- First reduction gear of a small servo. It takes the motor's speed and drives the next wheel.
- Runs on a fixed 1.5 mm steel pin, greased, at up to 5,300 rpm.
- Datum: top of the gear below it on the same pin, z = 0. The roof is at z = 2.5.
- Driven by a 9-tooth brass pinion, 8.0 mm away, teeth from z = 0.5 to 2.4, 3 mN m at most.
- Drives a 29-tooth wheel of glass-filled nylon, 7.8 mm away, from z = 0.3 to 1.2.
- Both mates: module 0.4, pressure angle 25°, profile shift +0.3 on pinions and −0.3 on wheels.
- That wheel's 2 mm pin passes through the full height.
- Quiet running matters in a classroom.
- 10,000 a year.

The centre distances set the teeth: 2 × 8.0 / 0.4 − 9 = 31 on the wheel and 2 × 7.8 / 0.4 − 29 = 10 on the pinion. The wheel's tip radius is 6.48 mm, which passes the neighbouring pin with 0.3 mm to spare.

The wheel lies on top, from z = 1.5 to 2.4, 0.3 mm above the wheel that the pinion drives. The pinion below it is 1.45 mm long and covers that wheel's whole face.

The pinion passes on 3 × 31 / 9 = 10.3 mN m, or 5.2 N at its 2 mm pitch radius. Over 0.9 mm of face, with a form factor of 0.35, the root sees about 41 MPa. Unfilled acetal bears that, and it runs quietly on brass and steel at this speed. The glass in the nylon wheel can wear the pinion's teeth even in grease, so a running test under load must still show that they last.

The gear is moulded in one piece with a 1.56 mm bore. The gate sits in a dimple 0.3 mm deep in the wheel's top, so its scar touches nothing.

CAD program (build123d, mm):

```python
"""Input gear. z = 8 here is the brief's z = 0, the top of the gear below."""

import math
from build123d import *

LEAD_IN = 0.3
STAGES = [(0.4, 9, 31), (0.4, 10, 29), (0.4, 11, 28), (0.4, 9, 30), (0.5, 9, 31)]  # module, pinion, wheel, from the motor on
PRESSURE_ANGLE, SHIFT, PINION_ADDENDUM, ROOT_ROUND, BACKLASH = 25, 0.3, 0.9, 0.3, 0.05
IDLER_PIN_D = 1.5
PIN_PLAY = 0.06
GEAR_LEVELS = {4: (-4.15, 2.7, 6.3), 3: (2.55, 6.6, 8), 2: (6.35, 8.3, 9.2), 1: (8.05, 9.5, 10.4)}  # by the stage that it drives: foot of pinion, foot of wheel, top
GATE_AT, GATE_DIMPLE_D, GATE_DIMPLE_H = (3.7, 0), 1.8, 0.3
CUT = Mode.SUBTRACT


def layer(sketch, z0, z1, draft=0, mode=Mode.ADD):
    """Extrudes a sketch from z0 to z1, narrowing toward z1 by the draft."""
    faces = [Pos(0, 0, z0) * f for f in sketch.faces()]
    extrude([f if f.normal_at().Z * (z1 - z0) > 0 else -f for f in faces], amount=abs(z1 - z0), taper=draft, mode=mode)


def rounds(points, d, z0, z1, draft=0, mode=Mode.ADD):
    """Round bosses or holes from z0 to z1."""
    with Locations(*[Pos(*tuple(p)[:2], (z0 + z1) / 2) * Rot(180 * (z1 < z0), 0, 0) for p in points]):
        if draft:
            Cone(d / 2, d / 2 - abs(z1 - z0) * math.tan(math.radians(draft)), abs(z1 - z0), mode=mode)
        else:
            Cylinder(d / 2, abs(z1 - z0), mode=mode)


def holes(points, d, z0, z1):
    rounds(points, d, z0, z1, mode=CUT)


def lead_in(points, d, mouth, inward, size=LEAD_IN):
    """Chamfers the mouth of holes that run from there up (1) or down (-1)."""
    rounds(points, d + 2 * size, mouth, mouth + inward * (size + 0.1), 45, CUT)


def polar(r, degrees):
    return r * math.cos(math.radians(degrees)), r * math.sin(math.radians(degrees))


def teeth(module, count, shift=0, backlash=BACKLASH, addendum=1, start=0, angle=20, root_round=0):
    """Involute spur teeth; the first is centred on the angle start. Shift, addendum and the depth of a fully rounded root are in modules."""
    pressure, pitch = math.radians(angle), module * count / 2
    base, root, tip = pitch * math.cos(pressure), pitch + module * (shift - 1.25), pitch + module * (shift + addendum)
    thick = module * (math.pi / 2 + 2 * shift * math.tan(pressure)) - backlash / 2

    def half(r):
        a = math.acos(min(base / r, 1))
        return math.degrees(thick / (2 * pitch) + math.tan(pressure) - pressure - math.tan(a) + a)

    foot = max(base, root + root_round * module)
    flank = [foot, (foot + tip) / 2, tip]
    edges = []
    for k in range(count):
        at, gap = start + 360 * k / count, start + 360 * (k + 0.5) / count
        edges += [Edge.make_three_point_arc(*[polar(r, at + side * half(r)) for r in flank]) for side in (-1, 1)]
        edges.append(Edge.make_line(polar(tip, at - half(tip)), polar(tip, at + half(tip))))
        feet = at + half(foot), 2 * gap - at - half(foot)
        if root_round:
            edges.append(Edge.make_three_point_arc(polar(foot, feet[0]), polar(root, gap), polar(foot, feet[1])))
        else:
            edges += [Edge.make_line(polar(root, a), polar(foot, a)) for a in feet if foot > root]
            edges.append(Edge.make_line(*[polar(root, a) for a in feet]))
    face = Face(Wire(edges))
    return Sketch([face if face.normal_at().Z > 0 else -face])


def pinion(stage):
    return teeth(*STAGES[stage][:2], SHIFT, addendum=PINION_ADDENDUM, angle=PRESSURE_ANGLE, root_round=ROOT_ROUND)


def wheel(stage):
    return teeth(STAGES[stage][0], STAGES[stage][2], -SHIFT, angle=PRESSURE_ANGLE, root_round=ROOT_ROUND)


stage = 1
pin = IDLER_PIN_D

foot, step, top = GEAR_LEVELS[stage]
with BuildPart() as p:
    layer(pinion(stage), foot, step)
    layer(wheel(stage - 1), step, top)
    holes([(0, 0)], pin + PIN_PLAY, foot, top)
    lead_in([(0, 0)], pin + PIN_PLAY, foot, 1)
    rounds([GATE_AT], GATE_DIMPLE_D, top, top - GATE_DIMPLE_H, 30, CUT)

result = p.part
```
